- Holds three syringe tools where a gantry's head fetches them.
- Datum: middle of the mounting face (y forward, x right); z from the plane on which the tools' plates rest.
- Mounting block: two 5.5 mm holes, x ±20, z −5.
- Needles at x −3; y 73, 178, 283. From the needle, a tool's plate reaches 31 left, 20 right, 30 forward, 26 back; 10 thick. Its body below is 36 wide in y; right under the plate, a heated tool's leads stand out to 21 forward of the needle. It leaves upward by 10, then to the left.
- Each plate has 3.2 mm holes for 3 mm pins, 15 left and 22.5 back, 18 left and 25.5 forward.
- One 4 mm sensor under each plate; one teaching disc, 16 x 1.
- The coupling head reaches 29 right of the needle and presses with up to 81 N. Towers pass at z 44. A leg stands at x 47.
- Tools weigh 0.5 kg. 200 yearly.

Tools come in from the left, so the arm is a comb with its back on the right. The section is constant, a 20 mm plate with an upright rib, so I extrude it and mill the rest.

Three slots, 40.5 wide, pass the tools' bodies. Pockets 7 deep, with 2.5 mm of play on three sides and open to the left, let the plates lie sunk on ledges, where the pins' and sensors' holes are.

The rib, 8 thick, starts at x 27, 1 mm beside the head. It rises to z 40 at the root, under the passing towers, and slopes to 20 at the tip. Taken alone it bends 0.1 mm when the head presses 81 N on the last tool.

That press makes 23 N m at the root. The arm tips about its lower edge, 8 mm below the two M5 screws, so each takes 1.4 kN; their threads are 13.5 deep.

CAD program (CadQuery, mm):

```python
"""Park arm. The brief's datum lies at x 0, y 8, z -60 here, and forward is -y."""

import cadquery as cq

PITCH = {2: 0.4, 2.5: 0.45, 3: 0.5, 4: 0.7, 5: 0.8}
TAP_DRILL = {2: 1.6, 2.5: 2.05, 3: 2.5, 4: 3.3, 5: 4.2}
LEAD_IN = 0.3
PRESS = 0.02
TOOL_X = (-31, 20)
TOOL_Y = (-30, 26)
TOOL_DOWELS = [(-15, 22.5), (-18, -25.5)]
CLAMP_WIDTH = 26
CLAMP_HEIGHT = 16
PARK_CLAMPS, PARK_BLOCK_Y, PARK_SHELF, PARK_TIP = 20, (8, 80), (-73, -60), -332
PARK_SLOTS, PARK_RIB, PARK_FINGERS = [(-3, y) for y in (-65, -170, -275)], (27, 35), -26
PARK_SCREWS = [(x, -65) for x in (-20, 20)]
PARK_TEACH = (8, -319)
PARK_TOP, PARK_PLAY = -53, 2.5  # a tool's plate lies sunk between the fingers, on their ledges


def nearest(x, y, z):
    return cq.selectors.NearestToPointSelector((x, y, z))


def tap(body, m, plane, depth, points):
    """A tapped hole from its mouth, drilled three pitches further; the plane faces into the body."""
    thread = cq.Workplane(plane).pushPoints(points).circle(m / 2).extrude(depth)
    core = cq.Workplane(plane).pushPoints(points).circle(TAP_DRILL[m] / 2).extrude(depth + 3 * PITCH[m])
    return body.cut(thread).cut(core)


PARK_HALF = PARK_CLAMPS + CLAMP_WIDTH / 2
PARK_RIB_TOPS = (-CLAMP_HEIGHT - 4, -40)
PARK_SENSORS = [(x + 13, y + 23) for x, y in PARK_SLOTS]
PARK_DOWEL_DEPTH = 7  # the pins stand 9 proud in holes with 0.2 of play, so a tool that is knocked jams upright
PARK_DOWELS = [(x + dx, y + dy) for x, y in PARK_SLOTS for dx, dy in TOOL_DOWELS]

root, low, high = PARK_BLOCK_Y[0], *PARK_SHELF
tips = PARK_FINGERS
middle_y, middle_z = (root + PARK_TIP) / 2, (low + PARK_TOP) / 2

# the shelf with its rib
arm = (
    cq.Workplane("XZ", origin=(0, root, 0))
    .polyline([
        (-PARK_HALF, low),
        (PARK_RIB[1], low),
        (PARK_RIB[1], PARK_RIB_TOPS[0]),
        (PARK_RIB[0], PARK_RIB_TOPS[0]),
        (PARK_RIB[0], PARK_TOP),
        (-PARK_HALF, PARK_TOP),
    ])
    .close()
    .extrude(root - PARK_TIP)
    .edges(nearest(PARK_RIB[1], middle_y, low)).fillet(2)
    .edges(nearest(PARK_RIB[0], middle_y, PARK_TOP)).fillet(3)
)

# the gaps between the fingers
points = [(-50, root - 30), (tips, root - 30)]
for x, y in PARK_SLOTS:
    points += [(tips, y + 19), (x + 20, y + 19), (x + 20, y - 21.5), (tips, y - 21.5)]
points += [(tips, PARK_TIP), (-10, PARK_TIP), (-10, PARK_TIP - 10), (-50, PARK_TIP - 10)]
comb = (
    cq.Workplane("XY", origin=(0, 0, low))
    .polyline(points)
    .close()
    .extrude(PARK_TOP - low)
    .edges("|Z and >X").fillet(6.5)
    .edges("|Z")
    .filter(lambda e: abs(e.Center().x - tips) < 0.01 and PARK_TIP + 1 < e.Center().y < root - 31)
    .fillet(3)
    .edges(nearest(tips, root - 30, middle_z)).fillet(6.5)
    .edges(nearest(tips, PARK_TIP, middle_z)).fillet(4)
)
arm = arm.cut(comb)

# the ledges
for x, y in PARK_SLOTS:
    ledge = (
        cq.Workplane("XY", origin=(-50, y + TOOL_Y[0] - PARK_PLAY, high))
        .box(
            x + TOOL_X[1] + PARK_PLAY + 50,
            TOOL_Y[1] - TOOL_Y[0] + 2 * PARK_PLAY,
            PARK_TOP - high,
            centered=False,
        )
        .edges("|Z").fillet(4.5)
    )
    arm = arm.cut(ledge)

# the slope on top of the rib
slope = (
    cq.Workplane("YZ", origin=(PARK_RIB[0], 0, 0))
    .polyline([
        (root, PARK_RIB_TOPS[0]),
        (PARK_TIP, PARK_RIB_TOPS[1]),
        (PARK_TIP, -50),
        (PARK_TIP - 10, -50),
        (PARK_TIP - 10, 0),
        (root, 0),
    ])
    .close()
    .extrude(PARK_RIB[1] - PARK_RIB[0])
    .edges(nearest(sum(PARK_RIB) / 2, PARK_TIP, PARK_RIB_TOPS[1])).fillet(6)
)
arm = arm.cut(slope)

# screws, dowels with a lead-in, sensors and the teaching spot
arm = tap(arm, 5, cq.Plane.named("XZ", origin=(0, root, 0)), 13.5, PARK_SCREWS)
dowel = 3 - PRESS
arm = (
    arm.copyWorkplane(cq.Workplane("XY", origin=(0, 0, high)))
    .pushPoints(PARK_DOWELS)
    .cskHole(dowel, dowel + 2 * LEAD_IN, 90, depth=PARK_DOWEL_DEPTH)
)
arm = (
    arm.copyWorkplane(cq.Workplane("XY", origin=(0, 0, high)))
    .pushPoints(PARK_SENSORS)
    .hole(4.1)
)
arm = (
    arm.copyWorkplane(cq.Workplane("XY", origin=(0, 0, PARK_TOP)))
    .pushPoints([PARK_TEACH])
    .hole(16.1, depth=1)
)

result = arm
```
